- Turns an angle sensor as a robot's arm swings, so that the sensor reads the arm itself.
- Datum: the foot of the steel clamp hub that carries the gear, on its axis. The hub is 22 mm across and 17 long, with a 1.5 mm slit open to one side.
- The room for the hub's clamp screw reaches 8.75 mm above the foot. The arm's flat face lies at 13 mm.
- The sensor's gear has module 1 and 20° teeth, on an axis 22.5 mm away, from 9.1 to 12.6 mm above the foot.
- The arm swings through 180°. The sensor turns 300° and should use 260° to 280° of that.
- Load: sensor friction only. The gear must not slip on the hub.
- Twenty a year, used indoors.

Module 1 at 22.5 mm centres means 45 teeth in the pair. Of the possible splits only 27:18 fits the sensor: 180° × 1.5 = 270°, with 15° left at each end. The neighbours, 26:19 and 28:17, give 246° and 296°.

The root circle of 27 teeth is 24.5 mm, which leaves a ring 1.3 mm thick round the hub. That is enough for sensor friction, so the gear is printed in PETG, flat, with its teeth upright.

It is 4 mm wide and fills the space from 9 to 13 mm, clear of the clamp screw and against the arm's face. The bore is 0.08 mm tight on the hub. A rib 1.5 mm wide reaches 1.2 mm into the slit, where the closing jaws pinch it, so the gear cannot creep round. A 0.3 mm lead-in starts the press fit.

The part in FreeCAD (millimetres):

```python
"""Swing gear. Its lower face is on z = 0, 9 mm above the hub's foot; the hub's slit opens toward +x."""

import FreeCAD as App
import Part
from FreeCAD import Vector
from math import acos, cos, degrees, pi, radians, sin, tan

LEAD = 0.5  # lead-in chamfer
MODULE, BACKLASH = 1, 0.2
SWING_TEETH = (27, 18)
SWING_GEAR_W = 4
HUB_D = 22
HUB_SLIT = 1.5
HUB_TIGHT, HUB_RIB = 0.08, 1.2  # a gear on a hub: interference, the depth of its rib in the slit
Z = Vector(0, 0, 1)


def slab(xs, ys, zs):
    """A block between two x, two y and two z."""
    size = [abs(b - a) for a, b in (xs, ys, zs)]
    return Part.makeBox(*size, Vector(min(xs), min(ys), min(zs)))


def both(width):
    return -width / 2, width / 2


def bore(d, at, along, depth, lead):
    """A hole from its mouth, with a lead-in."""
    mouth = Part.makeCone(d / 2 + lead, d / 2, lead, at, along)
    return mouth.fuse(Part.makeCylinder(d / 2, depth - lead, at + along * lead, along))


def polar(r, angle):
    return Vector(r * cos(radians(angle)), r * sin(radians(angle)), 0)


def gear_outline(teeth):
    """Involute teeth of 20 degrees, one of them on +x."""
    pitch = MODULE * teeth / 2
    base, root, tip = pitch * cos(radians(20)), pitch - 1.25 * MODULE, pitch + MODULE
    involute = lambda r: tan(acos(min(base / r, 1))) - acos(min(base / r, 1))
    half = lambda r: (pi * MODULE - BACKLASH) / (4 * pitch) + involute(pitch) - involute(r)
    spot = lambda r, a: polar(r, degrees(a))
    edges = []
    for k in range(teeth):
        a = 2 * pi * k / teeth
        rise, fall = ([spot(r, a + way * half(r)) for r in (root, max(base, root), pitch, tip)] for way in (-1, 1))
        if base > root:
            edges.append(Part.LineSegment(rise[0], rise[1]).toShape())
        edges.append(Part.Arc(rise[1], rise[2], rise[3]).toShape())
        edges.append(Part.LineSegment(rise[3], fall[3]).toShape())
        edges.append(Part.Arc(fall[3], fall[2], fall[1]).toShape())
        if base > root:
            edges.append(Part.LineSegment(fall[1], fall[0]).toShape())
        edges.append(Part.LineSegment(fall[0], spot(root, a + 2 * pi / teeth - half(root))).toShape())
    return Part.Face(Part.Wire(edges))


teeth = SWING_TEETH[0]
width = SWING_GEAR_W

gear = gear_outline(teeth).extrude(Z * width)
gear = gear.cut(bore(HUB_D - HUB_TIGHT, Vector(0, 0, 0), Z, width, 0.3))
gear = gear.fuse(slab((HUB_D / 2 - HUB_RIB, HUB_D / 2 + LEAD), both(HUB_SLIT), (0, width)))

result = gear.removeSplitter()
Part.show(result)
```
